We need the worm for a small toy gearbox. It goes on the knurled 2 mm shaft of a brushed motor that runs at up to 13,000 rpm. The shaft stands 9.4 mm out of the can's face, and the motor's bearing boss takes the first 1.6 mm.

The mating gear is acetal, module 0.5, 20 teeth, 20° pressure angle, face width 2.4 mm. Its axis crosses the shaft at 90°, 7.5 mm to the side and 6.05 mm in front of the can. The ratio is 20:1, right-handed, with 0.1 mm of backlash.

When the toy is shoved along with the motor off, the worm has to hold the gear: 20 mN·m there, or 4 N along the shaft. The motor gives up to 1.2 mN·m. Greased, indoors. Each toy has two, so 400,000 a year.

One thread start gives 20:1 and a lead of π × 0.5 = 1.57 mm. The gear's pitch radius is 5 mm, so the 7.5 mm centre distance leaves a pitch diameter of 5 mm. The lead angle is then atan(1.57 / 15.7) = 5.7°, and the thread locks by itself only if its friction is above cos 20° × 0.1 = 0.094. Nylon on acetal has 0.1 or a little more when dry, but may fall to 0.05 with grease, so the worm alone doesn't surely hold the gear. At 0.05, the 4 N turn it with 4 × 2.5 × (0.094 − 0.05) / 0.94 = 0.47 mN·m, which the motor's own drag has to bear. The motor must therefore take at least 0.5 mN·m to turn when it is off; measure that before the mould is made, and choose one with more drag if it takes less.

I mould it in nylon, since two parts of the same plastic wear each other faster and the gear is acetal. The mould parts through the axis, so nothing has to be unscrewed, and a slide forms the bore. Plain helical flanks would undercut by about 0.04 mm beside the parting line, so the grooves run straight out of the mould there, with 0.7° of draft. That takes up to 0.06 mm off the flanks. Twice a turn it lets the gear drop back by about 0.04 mm, which stays within the 0.1 mm of backlash.

The worm is 8 mm long and 6 mm over the thread, with a 3.75 mm root. The bore is 1.94 mm, a press fit on the knurl, and leaves 0.9 mm of wall. It is blind at 7 mm: the shaft's end stops the press, so the worm always sits 2.4 to 10.4 mm from the can, clear of the boss and well across the gear's middle.

The model, in FreeCAD:

```python
"""Worm. Z runs along the shaft, away from the motor; z = 0 is the bore's mouth, 2.4 mm in front of the can."""

import FreeCAD as App
import Part
from FreeCAD import Vector
from math import pi, radians, tan

RIB_DRAFT = 0.7
TIGHT_NYLON = 0.06
MODULE = 0.5
BACKLASH = 0.1
WORM_PITCH_D = 5
WORM_L = 8
WORM_BORE_L = 7
SHAFT = 2

ORIGIN, Z = Vector(0, 0, 0), Vector(0, 0, 1)


def slope(angle):
    return tan(radians(angle))


def polygon(points):
    """A closed wire through the points."""
    return Part.makePolygon(points + points[:1])


WORM_LEAD = pi * MODULE


def worm_bore():
    """Blind, so that the shaft's end stops the press."""
    r, past = (SHAFT - TIGHT_NYLON) / 2, 0.05
    bore = Part.makeCylinder(r, WORM_BORE_L + past, Vector(0, 0, -past))
    # The lead-in, 0.2 wide and deep
    funnel = Part.makeCone(r + 0.2 + past, r - past, 0.2 + 2 * past, Vector(0, 0, -past))
    return bore.fuse(funnel)


root, tip, mid = WORM_PITCH_D / 2 - 1.25 * MODULE, WORM_PITCH_D / 2 + MODULE, WORM_PITCH_D / 2
gap = lambda r: WORM_LEAD / 4 + BACKLASH / 4 + (r - mid) * slope(20)
groove = polygon([
    Vector(root, 0, -gap(root)),
    Vector(tip + 0.1, 0, -gap(tip + 0.1)),
    Vector(tip + 0.1, 0, gap(tip + 0.1)),
    Vector(root, 0, gap(root)),
])
helix = Part.Wire(Part.makeHelix(WORM_LEAD, WORM_LEAD, mid))
turn = helix.makePipeShell([groove], True, True)


def opening(y):
    """The groove's section at y from the parting plane; it widens both ways, so that each half of the mould draws straight off."""
    more = 0.002 + abs(y) * slope(RIB_DRAFT)
    foot, rim = root - 0.13 - more, tip + 0.1
    return polygon([
        Vector(foot, y, -gap(foot) - more),
        Vector(rim, y, -gap(rim) - more),
        Vector(rim, y, gap(rim) + more),
        Vector(foot, y, gap(foot) + more),
    ])


# Relieves the flanks beside the parting line, and spares the core
core = Part.makeCylinder(root - 0.01, 2, Vector(0, 0, -1))
core.rotate(ORIGIN, Z, 180)
relief = Part.makeLoft([opening(y) for y in (-tip, 0, tip)], True, True).cut(core)

worm = Part.makeCylinder(tip, WORM_L)
worm.rotate(ORIGIN, Z, 70)
for k in range(-1, 6):
    worm = worm.cut(turn.translated(Vector(0, 0, k * WORM_LEAD)))
# the mould parts in the plane x = 0, which each groove crosses twice a turn
worm = worm.cut([
    relief.rotated(ORIGIN, Z, a).translated(Vector(0, 0, (k + a / 360) * WORM_LEAD))
    for k in range(-1, 6)
    for a in (90, 270)
])
worm = worm.cut(worm_bore())

result = worm
Part.show(result)
```
